The wheels of a throwable robot are sealed, foam-filled shells. The free-running ones need a centre piece that closes the domed face yet leaves the wheel's screw within reach.

Datum: wheel's middle plane, z outboard; mm.
- Domed face round it: sphere of 240 radius with its crown at z = 35; the opening has a lip at 31.55 radius and a ledge at z = 31, in to 29.4 radius.
- Hub's boss: flat end at z = 20.65, radius 9.1. A washer 15 across and 2 thick and an M5 countersunk screw are fitted there after the wheel is complete.
- Foam backs the piece, up to the sphere less 1.05.
- Mud and water must not enter between face, hub and foam.
- The robot can fall 4 m onto this face, at -40 °C too.
- 600 a year.

The cap continues the dome: the same 240 sphere with its crown at 35, so no edge stands out to catch in a landing. It must bend with the foam behind it, so it is TPU with a 1 mm wall, injection moulded.

A tube of 15.4 bore runs from the face down to the hub's boss. Washer and screw pass through it with 0.2 round the washer, so the wheel can be changed without breaking a bond. The tube's foot, from 7.7 to 8.7 radius, lands on the boss outside the washer and is bonded there. That shuts the foam off from mud.

At its edge the cap rests on the dome's ledge with a rim of 31 radius, which leaves 0.55 to the lip. A short skirt of 29.2 radius drops into the opening and centres it for bonding. The tube's outside widens by 0.3 toward the face, so it releases from the mould.

The model, in FreeCAD:

```python
"""Idler wheel cap."""

import math
import FreeCAD as App
import Part
from FreeCAD import Vector

TRACK_X = 105  # middle of each track
SKIN, ROOT_R = 1, 0.6  # the wheel's wall
HUB_L = 11
DOME_CROWN = 35
DOME_SPHERE = 240
CAP_R, CAP_SEAT, CAP_HOLE_D = 31, 31, 15.4
LEDGE_R = CAP_R - 1.6
HALF_W = 64
NOSE_END = 49.5
END_PLAY = 0.15
THRUST_T = 1
WHEEL_AT = TRACK_X - HALF_W
HUB_AT = NOSE_END + THRUST_T + END_PLAY
HUB_TO = HUB_AT - WHEEL_AT + HUB_L


def crown(r):
    """Height of the wheel's domed face at a radius."""
    return DOME_CROWN - DOME_SPHERE + math.sqrt(DOME_SPHERE ** 2 - r ** 2)


def arc_centre(a, b, radius):
    """Centre, below the chord, of an arc from a out to b."""
    u = (b - a).normalize()
    half = (b - a).Length / 2
    return (a + b) * 0.5 + Vector(u.z, 0, -u.x) * math.sqrt(radius ** 2 - half ** 2)


def arc(a, b, centre):
    """The shorter arc from a to b about a centre."""
    middle = centre + ((a + b) * 0.5 - centre).normalize() * (a - centre).Length
    return Part.Arc(a, middle, b).toShape()


def root(foot, corner, dome, radius, side):
    """Ends on the wall and on the dome, and centre, of the fillet where a wall meets the dome from below.

    side is 1 for a fillet outside the wall, -1 for one inside it.
    """
    d = (corner - foot).normalize()
    n = Vector(d.z, 0, -d.x) * side
    q = corner + n * ROOT_R - dome
    along = q.dot(d)
    drop = along - math.sqrt(along ** 2 - q.dot(q) + (radius - ROOT_R) ** 2)
    centre = corner + n * ROOT_R - d * drop
    return centre - n * ROOT_R, dome + (centre - dome).normalize() * radius, centre


w, hole, edge, skirt = SKIN, CAP_HOLE_D / 2, CAP_R - 1.2, LEDGE_R - 1
boss = hole + w + 0.3

# underside of the dome, with its rounded roots at the boss and the skirt
boss_foot, boss_top = Vector(hole + SKIN, 0, HUB_TO), Vector(boss, 0, crown(boss) - w)
skirt_foot, skirt_top = Vector(skirt + 0.1, 0, CAP_SEAT - w), Vector(skirt, 0, crown(skirt) - w)
under = arc_centre(boss_top, skirt_top, DOME_SPHERE - w)
boss_wall, boss_dome, boss_root = root(boss_foot, boss_top, under, DOME_SPHERE - w, 1)
skirt_wall, skirt_dome, skirt_root = root(skirt_foot, skirt_top, under, DOME_SPHERE - w, -1)

# top face and rounded rim
lip = Vector(hole + 0.9, 0, crown(hole + 0.9))
rim_top = Vector(edge, 0, crown(edge))
rim_side = Vector(CAP_R - 0.05, 0, crown(edge) - 1.2)

edges = Part.makePolygon([
    lip,
    Vector(hole + 0.25, 0, crown(hole) - 0.7),
    Vector(hole, 0, HUB_TO),
    boss_foot,
    boss_wall,
]).Edges
edges.append(arc(boss_wall, boss_dome, boss_root))
edges.append(arc(boss_dome, skirt_dome, under))
edges.append(arc(skirt_dome, skirt_wall, skirt_root))
edges += Part.makePolygon([
    skirt_wall,
    skirt_foot,
    Vector(LEDGE_R - 0.2, 0, CAP_SEAT - w),
    Vector(LEDGE_R - 0.1, 0, CAP_SEAT),
    Vector(CAP_R, 0, CAP_SEAT),
    rim_side,
]).Edges
edges.append(arc(rim_side, rim_top, arc_centre(rim_top, rim_side, 1.3)))
edges.append(arc(rim_top, lip, Vector(0, 0, DOME_CROWN - DOME_SPHERE)))

section = Part.Face(Part.Wire(edges))
cap = section.revolve(Vector(0, 0, 0), Vector(0, 0, 1), 360)

result = cap
Part.show(result)
```
